- This is the straight link between a robot arm's elbow and its first wrist joint.
- Both neighbours have a round spigot, 69.76 mm across and 20 mm long, ending in a flat shoulder. The shoulders are 275.5 mm apart, 78.6 mm across at the elbow and 75 mm at the wrist.
- The angle between the ends is fixed by two 3 mm cross pins, 6 mm from each shoulder, both on the same side.
- Wires run through the middle.
- Load: up to 150 N m of bending at the elbow end.
- Stiffness: a payload of 49 N acts 149 mm beyond the wrist-end shoulder. The tube's own bending may move it 0.05 mm at most.
- The upper arm passes with its nearest surface 63 mm from this part's axis.
- Indoors, handled by trainees; 1,500 a year.

Stiffness settles this part. With 49 N at 149 mm beyond the end, a 75 mm aluminium tube with a 2 mm wall would sag 0.057 mm, over the limit. A 3 mm wall gives 0.04 mm. Strength is no issue: 150 N m over the 9,990 mm³ of the bored end is 15 MPa.

A constant round section calls for extruded 6061-T6 tube, 75 × 3 mm, sawn and faced to 275.5 mm. The outside matches the wrist's shoulder.

An extruded bore isn't true enough to locate a joint, so each end is bored to 70 mm over 21 mm. That leaves 0.12 mm of glue round the spigot, 1 mm of room beyond its end, and 2.5 mm of wall. Chamfers of 0.5 mm lead the spigots in. Both 3 mm pin holes are drilled in one jig, because they set the elbow and wrist axes parallel.

The part in CadQuery (millimetres):

```python
"""Forearm tube."""

import cadquery as cq

FOREARM = 392.25
WRIST_STEP = 94.65
LEAD_IN = 0.5  # chamfer of bores and spigots
EDGE = 0.3  # broken edge


class Small:
    """The three wrist joints."""

    out = 48.4  # output seam from the origin
    port = WRIST_STEP - out
    rim, gap = 2, 4.5  # bright rim of the output flange; spanner gap under the flat ring


TUBE_LAP = 20
LAP_CUT = 0.5
FORE_R, FORE_BORE_R, FORE_COLLAR = 37.5, 34.5, 2
FORE_PIN_D, FORE_PIN_L, FORE_PIN_Z = 3, 6, 6  # through the forearm's wall into blind holes
ELBOW_X = 62
FORE_START = Small.rim + Small.gap + FORE_COLLAR
FORE_L = FOREARM - Small.port - FORE_START - ELBOW_X


def link_tube_profile(r, bore, length):
    lap, deep = bore + LAP_CUT, TUBE_LAP + 1
    return [(lap, 0), (r, 0), (r, length), (lap, length), (lap, length - deep), (bore, length - deep - LAP_CUT),
            (bore, deep + LAP_CUT), (lap, deep)]


def make_forearm_tube():
    tube = (
        cq.Workplane("XZ")
        .polyline(link_tube_profile(FORE_R, FORE_BORE_R, FORE_L))
        .close()
        .revolve(360, (0, 0, 0), (0, 1, 0))
    )
    tube = tube.faces("<Z or >Z").edges(cq.selectors.RadiusNthSelector(0)).chamfer(LEAD_IN)
    tube = tube.faces("<Z or >Z").edges(cq.selectors.RadiusNthSelector(-1)).chamfer(EDGE)
    pins = (
        cq.Workplane("YZ", origin=(-FORE_R, 0, 0))
        .pushPoints([(0, FORE_PIN_Z), (0, FORE_L - FORE_PIN_Z)])
        .circle(FORE_PIN_D / 2)
        .extrude(FORE_PIN_L)
    )
    return tube.cut(pins)


result = make_forearm_tube()
```
